The frame of a child's prosthetic forearm joins the limb socket to the hand and holds the battery; all places count back from the wrist datum on its axis. The hand's 14 mm journal reaches from 3.4 to 18.6 mm and turns 90° each way between stops, with a neck at 11.8 mm on which two M3 screws, 11 mm off the axis, pull a 6.4 mm wide brake shoe with 216 N, while the socket's tapered nose, 57.9 mm wide at 134 mm and 55.1 mm at its flat end at 113 mm, is held by three M3 screws on a 13 mm radius. Inside go a 54 × 34 × 16 mm pack, a 28 × 38 mm charger board and, at 91 mm, an M8 stop button, under a screwed lid and magnetic covers 45 mm wide inside at 14 mm, 36 mm at their wrist end and 66 mm outside at the elbow; the hand's load puts 0.4 N m on the journal. A 2 mm electrode lead comes in along the outside of the nose, 20° round from the underside toward the button, and its 6 × 2.7 mm plug goes up through the floor.

The hand's load bends this frame along its length, so it's printed in ABS with the open side up and the layers run along the forearm. Printing also lets its length follow the child.

Two rings carry the journal, 5 and 3.4 mm long with centres 11 mm apart, so 0.4 N m and the shoe's 216 N put 36 + 116 = 152 N on the rear one. The journal's end chamfer leaves 3 mm of it bearing, so that is 152 / (14 × 3) = 3.6 MPa. The shoe drops into a 6.8 mm slot between them. A raised arc on the front face limits the turn.

The pack's box is 35 mm wide inside with 1.6 mm walls. It widens through a sloped haunch into a 39 mm bay for the board. Webs of 2.5 mm carry the load from the bay into the collar round the socket's nose.

The button's nut drops between a rib and the bay's end wall, which hold it while the button is screwed in. Magnets for the lower cover go in from inside, and a lip in each post keeps them from being pulled out.

The model, in CadQuery:

```python
"""Battery core."""

import math
import cadquery as cq

FAR = 90
LEAD_IN = 0.4
TAPPING_PILOT = 1.7
M2_INSERT = (3, 3)
M3_INSERT = (4, 4)
INSERT_RELIEF, BOND, TAPPING_L = 1.5, 0.2, 6.5
MAGNET_D = 6
MAGNET_STEP_D = 4.5
MAGNET_STEP_H = 1
MAGNET_GAP = 0.15
MAGNET_POCKET = MAGNET_D + BOND
MAGNET_WINDOW = MAGNET_STEP_D + BOND
POST_D = 8.6
HAND_START = 0.6
FLANGE_D = 26
FLANGE_T = 2.5
JOURNAL_D = 14
JOURNAL_PLAY = 0.2
THRUST_T = 1.5
SHOE_W = 6.4
SHOE_PLAY = 0.2
SHOE_SCREW_Y = 11
WRIST_RANGE, WRIST_LUG, WRIST_BOSS_R, FRONT_WALL, REAR_RING = 90, 12, 16.2, 5, 3.4
FLANGE_X = HAND_START - FLANGE_T
FRONT_FACE = FLANGE_X - THRUST_T
SHOE_X = FRONT_FACE - FRONT_WALL - SHOE_PLAY - SHOE_W / 2
FRONT_INSIDE = SHOE_X - SHOE_W / 2 - SHOE_PLAY - REAR_RING
FOREARM_ROWS = [(-150, 33.2, 33.6, -33, 2.1, 2, 0, 0), (-133, 33.2, 33.4, -33, 2.1, 2, 0, 0), (-112, 32.2, 32.2, -30.4, 2.2, 2, 0, 0), (-100, 30.8, 31, -28.6, 2.3, 2, 0, 0), (-85, 28.6, 28.4, -26, 2.4, 2, 0, 0), (-67, 26.8, 26, -24, 2.5, 2, 0, 0),
                (-45, 25.2, 24.4, -22.4, 2.5, 2, 0, 0), (-27, 24.6, 24, -22, 2.6, 2, 0, 0), (-14, 24.3, 23.8, -21.8, 2.6, 2, 0, 0), (-6, 22.9, 22.2, -21.2, 2.5, 2, 0, 0), (1, 19, 19, -18.8, 2.1, 2, 0, 0)]
SHELL_SEAM = 1
SEAM_GAP = 0.3
SKIRT_START = -116
BOTTOM_SHELL_START = -101
BOTTOM_MAGNETS, BOTTOM_MAGNET_Z = [(-66, 0), (-50, 0), (-34, 0)], -17
COLLAR_START, COLLAR_IN, BULKHEAD_X, BULKHEAD_T = -137, 2.1, -113, 2.4
WEB_T, WEB_END, WEB_YS, WEB_ZS, KEEL_W = 2.5, -102, (-5, -15), (-2.25, 8.25), 14
BOX_WALL = 1.6
BOX_W = 35
BOX_FLOOR = -11.5
BOX_R = 6
LID_Z = 12
BAY_START, BAY_END, BOX_START, HAUNCH_END, BAY_W, BAY_FLOOR, BAY_R = BULKHEAD_X + BULKHEAD_T, -84.3, -81.4, -62, 39, -15.5, 4
LID_SCREWS, LID_BOSS = [(x, side * y) for x, y in ((-106, 23.2), (-23.5, 14.5)) for side in (1, -1)], 2.8
BUTTON_X = -91
BUTTON_Z = -5
PORT_WALL = 3
PORT_HOLE = 8.2
GUARD_D = 15
PANEL_NUT = (13, 4)
PORT_FACE = BAY_W / 2 + PORT_WALL
POWER_Z, POWER_SCREWS, POWER_BOSS = 6.5, [(-106.5, 8.6), (-106.5, -8.6)], 5.2
SOCKET_SCREWS = [(13 * math.cos(math.radians(a)), 13 * math.sin(math.radians(a))) for a in (0, 180, 270)]
ELBOW_ROLL = 20
NOSE_R = 29
NOSE_END_R = 27.6
NOSE_PLAY = 0.2
LEAD_SLOT = 3


def polar(r, degrees):
    return r * math.cos(math.radians(degrees)), r * math.sin(math.radians(degrees))


def smooth(rows, s):
    """The row at s on a curve through rows that never overshoots them; the first number of a row is its place."""
    k = min(max(sum(r[0] <= s for r in rows) - 1, 0), len(rows) - 2)
    rates = [[(v - u) / (b[0] - a[0]) for u, v in zip(a, b)] for a, b in zip(rows, rows[1:])]
    slopes = [rates[0], *([2 * p * q / (p + q) if p * q > 0 else 0 for p, q in zip(a, b)] for a, b in zip(rates, rates[1:])), rates[-1]]
    h = rows[k + 1][0] - rows[k][0]
    t = (s - rows[k][0]) / h
    return [(1 + 2 * t) * (1 - t) ** 2 * a + t * (1 - t) ** 2 * h * p + t * t * (3 - 2 * t) * b + t * t * (t - 1) * h * q for a, b, p, q in zip(rows[k], rows[k + 1], slopes[k], slopes[k + 1])]


def section(x, half, top, bottom, n_top, n_bottom, side, mid, count=24):
    """A closed outline across X; fullness 2 is an ellipse, 4 nearly square."""
    fine = []
    for k in range(721):
        c, s = polar(1, k / 2 - 90)
        n, high = (n_top, top - mid) if s > 0 else (n_bottom, mid - bottom)
        r = (abs(c) ** n + abs(s) ** n) ** (-1 / n)
        fine.append(cq.Vector(x, side + half * r * c, mid + high * r * s))
    run = [0]
    for a, b in zip(fine, fine[1:]):
        run.append(run[-1] + (b - a).Length)
    points = []
    for k in range(count):
        s = run[-1] * k / count
        i = sum(r <= s for r in run) - 1
        points.append(fine[i] + (fine[i + 1] - fine[i]) * ((s - run[i]) / (run[i + 1] - run[i])))
    return cq.Wire.assembleEdges([cq.Edge.makeSpline(points, periodic=True, parameters=list(range(count + 1)))])


def section_at(rows, x, grow):
    """The outline at x of a skin through rows, grown or shrunk all round."""
    row, ahead = smooth(rows, x), smooth(rows, x + 0.1)
    for i, way in ((1, 1), (2, 1), (3, -1)):
        row[i] += way * grow * math.hypot(1, (ahead[i] - row[i]) / 0.1)
    return section(*row)


def forearm_skin(grow=0.0, count=22):
    """A smooth solid along X through the forearm's rows."""
    start, end = FOREARM_ROWS[0][0], FOREARM_ROWS[-1][0]
    wires = [section_at(FOREARM_ROWS, start + (end - start) * k / (count - 1), grow) for k in range(count)]
    return cq.Workplane(obj=cq.Solid.makeLoft(wires))


def brick(xs, ys, zs):
    """A box between two values on each axis."""
    size = [abs(b - a) for a, b in (xs, ys, zs)]
    return cq.Workplane().box(*size, centered=False).translate((min(xs), min(ys), min(zs)))


def both(size):
    return -size / 2, size / 2


def at_elbow(part):
    return part.rotate((0, 0, 0), (1, 0, 0), ELBOW_ROLL)


def round_x(d, xs, y=0, z=0):
    return cq.Workplane("YZ", origin=(min(xs), y, z)).circle(d / 2).extrude(abs(xs[1] - xs[0]))


def round_y(d, ys, x=0, z=0):
    return cq.Workplane("XZ", origin=(x, max(ys), z)).circle(d / 2).extrude(abs(ys[1] - ys[0]))


def round_z(d, zs, x=0, y=0):
    return cq.Workplane("XY", origin=(x, y, min(zs))).circle(d / 2).extrude(abs(zs[1] - zs[0]))


def along(sketch, xs):
    """Extrudes a sketch drawn in y and z between two values of x."""
    return cq.Workplane("YZ", origin=(min(xs), 0, 0)).placeSketch(sketch).extrude(abs(xs[1] - xs[0]))


def lead_in(d, mouth, out, size=LEAD_IN):
    """The chamfer at the mouth of a bore; out points out of it."""
    out = cq.Vector(*out)
    depth = size + 0.1
    return cq.Workplane(obj=cq.Solid.makeCone(d / 2 - 0.1, d / 2 + size, depth, cq.Vector(*mouth) - out * depth, out))


def trough(width, floor, radius, top):
    return (
        cq.Sketch()
        .push([(0, (floor + top) / 2)])
        .rect(width, top - floor)
        .reset()
        .vertices("<Y")
        .fillet(radius)
        .reset()
    )


def socket_nose(grow, start):
    r_start = NOSE_R + grow + (NOSE_R - NOSE_END_R) * (COLLAR_START + 3 - start) / (BULKHEAD_X - COLLAR_START - 3)
    return cq.Workplane(obj=cq.Solid.makeCone(r_start, NOSE_END_R + grow, BULKHEAD_X - start, cq.Vector(start, 0, 0), cq.Vector(1, 0, 0)))


bay = trough(BAY_W + 2 * BOX_WALL, BAY_FLOOR - BOX_WALL, BAY_R + BOX_WALL, LID_Z)
box = trough(BOX_W + 2 * BOX_WALL, BOX_FLOOR - BOX_WALL, BOX_R + BOX_WALL, LID_Z)
nut_room = 2 * (BAY_END - BUTTON_X)

core = forearm_skin(-COLLAR_IN).intersect(brick((COLLAR_START, BAY_START), both(FAR), both(FAR)))
skirt = (
    forearm_skin()
    .cut(forearm_skin(-COLLAR_IN - 0.5))
    .intersect(brick((SKIRT_START, BOTTOM_SHELL_START - SEAM_GAP), both(FAR), (-FAR, SHELL_SEAM - SEAM_GAP)))
)
core = core.union(skirt)

# webs carry the hand's load from the bay into the collar, and a keel bridges the lead's slot
web_xs = (BAY_START - 1, WEB_END)
webs = [brick(web_xs, (y - WEB_T / 2, y + WEB_T / 2), (-FAR, 0)) for y in WEB_YS]
webs += [brick(web_xs, both(FAR), (z - WEB_T / 2, z + WEB_T / 2)) for z in WEB_ZS]
keel = at_elbow(brick(web_xs, both(KEEL_W), (-FAR, 0)))
web_skin = forearm_skin(-COLLAR_IN - 0.2)
for web in (*webs, keel):
    core = core.union(web_skin.intersect(web))
core = core.cut(socket_nose(NOSE_PLAY, COLLAR_START - 1))

# the bay's walls and floor run on into the pack's box through a haunch
haunch = (
    cq.Workplane("YZ", origin=(BOX_START, 0, 0))
    .placeSketch(bay, box.moved(cq.Location(cq.Vector(0, 0, HAUNCH_END - BOX_START))))
    .loft(ruled=True)
)
lug_start, lug_end = WRIST_LUG + WRIST_RANGE - 90, 270 - WRIST_LUG - WRIST_RANGE
lug_mid = (lug_start + lug_end) / 2
lug_r = FLANGE_D / 2 + 0.4
wrist_stop = (
    cq.Workplane("YZ", origin=(FRONT_FACE, 0, 0))
    .moveTo(*polar(lug_r, lug_start))
    .lineTo(*polar(WRIST_BOSS_R, lug_start))
    .threePointArc(polar(WRIST_BOSS_R, lug_mid), polar(WRIST_BOSS_R, lug_end))
    .lineTo(*polar(lug_r, lug_end))
    .threePointArc(polar(lug_r, lug_mid), polar(lug_r, lug_start))
    .close()
    .extrude(HAND_START - 0.4 - FRONT_FACE)
)
core = (
    core.union(along(bay, (BAY_START, BOX_START)))
    .union(haunch)
    .union(along(box, (HAUNCH_END, FRONT_INSIDE + REAR_RING)))
    .union(round_x(2 * WRIST_BOSS_R, (FRONT_INSIDE, FRONT_FACE)))
    .union(wrist_stop)
    .union(round_y(GUARD_D, (0, PORT_FACE), BUTTON_X, BUTTON_Z))
    .cut(along(trough(BAY_W, BAY_FLOOR, BAY_R, FAR / 3), (BAY_START, BAY_END)))
    .cut(along(trough(BOX_W, BOX_FLOOR, BOX_R, FAR / 3), (BOX_START, FRONT_INSIDE)))
    .cut(brick((BAY_END, BOX_START), both(BAY_W), (POWER_Z, LID_Z)))
)

# each magnet goes in from the foot of its post, inside the screwed case, and its shoulder bears on the post's lip
for x, y in BOTTOM_MAGNETS:
    core = (
        core.union(round_z(POST_D, (BOX_FLOOR, BOTTOM_MAGNET_Z), x, y))
        .cut(round_z(MAGNET_POCKET, (BOX_FLOOR, BOTTOM_MAGNET_Z + MAGNET_GAP + MAGNET_STEP_H), x, y))
        .cut(round_z(MAGNET_WINDOW, (BOX_FLOOR, BOTTOM_MAGNET_Z), x, y))
        .cut(lead_in(MAGNET_POCKET, (x, y, BOX_FLOOR), (0, 0, 1), 0.3))
    )

# wrist: two rings carry the journal, and the shoe drops in between them
shoe_room = SHOE_W / 2 + SHOE_PLAY
core = (
    core.cut(round_x(JOURNAL_D + JOURNAL_PLAY, (FRONT_INSIDE, 0)))
    .cut(brick((SHOE_X - shoe_room, SHOE_X + shoe_room), both(FAR), (0, FAR)))
    .cut(lead_in(JOURNAL_D + JOURNAL_PLAY, (FRONT_FACE, 0, 0), (1, 0, 0)))
)
for side in (1, -1):
    core = core.cut(round_z(M3_INSERT[0], (0, -M3_INSERT[1] - INSERT_RELIEF), SHOE_X, side * SHOE_SCREW_Y))

# the button's nut drops in between a rib and the bay's end wall, which hold it while the button is screwed in
nut = (
    cq.Workplane("XZ", origin=(BUTTON_X, BAY_W / 2, BUTTON_Z))
    .polyline([polar(nut_room / math.sqrt(3), a + 30) for a in range(0, 360, 60)])
    .close()
    .extrude(BAY_W / 2)
)
core = (
    core.union(brick((BAY_END - nut_room - WEB_T, BAY_END), (BAY_W / 2 - PANEL_NUT[1], BAY_W / 2), (BAY_FLOOR, BUTTON_Z + 3)))
    .cut(nut)
    .cut(round_y(PORT_HOLE, (0, FAR), BUTTON_X, BUTTON_Z))
    .cut(lead_in(PORT_HOLE, (BUTTON_X, PORT_FACE, BUTTON_Z), (0, 1, 0), 0.3))
)

# bosses for the lid, of which the front pair also stops the pack, for the power board and for the socket
for x, y in LID_SCREWS:
    xs, foot = ((BAY_START, x + LID_BOSS), WEB_ZS[1] - 3) if x < BAY_END else ((x - 3, FRONT_INSIDE), -4)
    core = core.union(brick(xs, (y - LID_BOSS - 0.2, y + LID_BOSS + 0.2), (foot, LID_Z)))
    core = core.cut(round_z(M2_INSERT[0], (LID_Z, LID_Z - M2_INSERT[1] - INSERT_RELIEF - 1), x, y))
for y, z in SOCKET_SCREWS:
    core = core.union(round_x(8, (BAY_START, BAY_START + 4.5), y, z))
    core = core.cut(round_x(M3_INSERT[0], (BULKHEAD_X, BULKHEAD_X + M3_INSERT[1] + INSERT_RELIEF), y, z))
for x, y in POWER_SCREWS:
    ys = (y - math.copysign(POWER_BOSS / 2, y), y + math.copysign(2.2, y))
    core = core.union(brick((BAY_START, x + POWER_BOSS / 2), ys, (POWER_Z - TAPPING_L - 1, POWER_Z)))
    core = core.cut(round_z(TAPPING_PILOT, (POWER_Z, POWER_Z - TAPPING_L), x, y))

# the electrode lead lies in a slot cut through the collar from outside, and its plug passes through the bay's floor
core = core.cut(at_elbow(brick((COLLAR_START - 1, BOTTOM_SHELL_START), both(LEAD_SLOT), (-NOSE_END_R + 1.5, -FAR))))
core = core.cut(at_elbow(brick((BAY_START + 2, BAY_START + 14), both(3.6), (-8, -FAR))))

result = core
```
